The user of a hand pipette reads the set volume through this pane, which covers three turning counter rings of 15.4 mm diameter. It sits in a slot through the wall of a tubular frame, 18.8 mm outside and about 16 mm inside; measured from the bulkhead over the slot's open end, the slot's floor is at 19.6 mm, and its radial flanks stand 27.6° to each side of the middle at the bulkhead and 26° at the floor. The housing round the frame has a bore of 19.1 mm, widening to 19.5 mm, and a reading opening 5.2 mm wide from 3.3 to 19.3 mm; the pane carries no working load, but must stay clear through autoclaving at 121 °C and wiping with 70% ethanol, and 10,000 are needed a year.

Clear polycarbonate softens well above 121 °C, and moulding gives the curved faces directly. Its clarity after many autoclave cycles is to be tested.

The pane is a sector of tube, 18.8 mm outside and 16.2 mm inside, so it continues the frame's wall and stays 0.4 mm off the rings. Its flanks are radial, 0.7° inside the slot's, which leaves about 0.1 mm a side. Because the slot narrows inward, the pane can sink only about 0.2 mm before it wedges, and never touches the rings.

It also narrows toward the slot's floor. It therefore slides in loosely from the open end and fits closely only when home, with 0.2 mm left under the bulkhead.

At 8.0 to 8.5 mm wide it reaches at least 1.4 mm behind each side of the opening, so the housing holds it in. The gate is at the bulkhead end, where the first 3 mm are hidden.

The part in CadQuery (millimetres):

```python
"""Window. x runs along the frame's axis: the bulkhead, from which the brief measures, is at x = 38.7, and the slot's floor at x = 58.3. The pane's middle faces +y."""

import math
import cadquery as cq

PLAY = 0.2
BULKHEAD_UNDER = 38.7
COUNTER_FLOOR = 58.3
POCKET_D = 15.8
FRAME_D = 18.8
PANE_ANGLE = 26


def polar(r, degrees):
    return r * math.cos(math.radians(degrees)), r * math.sin(math.radians(degrees))


inner = POCKET_D + 0.4
outer = FRAME_D
top = BULKHEAD_UNDER + PLAY
end = COUNTER_FLOOR
less = 0.7

sections = []
for x in (top, end):
    angle = PANE_ANGLE - less + 0.08 * (COUNTER_FLOOR - x)
    sections.append(
        cq.Wire.makePolygon(
            [cq.Vector(x, 0, 0), cq.Vector(x, *polar(15, -angle)), cq.Vector(x, *polar(15, angle))],
            close=True,
        )
    )
sector = cq.Workplane(obj=cq.Solid.makeLoft(sections, True))

# the ring's seam lies on -y, away from the window
ring = (
    cq.Workplane(cq.Plane(origin=(top - 1, 0, 0), xDir=(0, -1, 0), normal=(1, 0, 0)))
    .circle(outer / 2)
    .circle(inner / 2)
    .extrude(end - top + 2)
)

result = sector.intersect(ring)
```
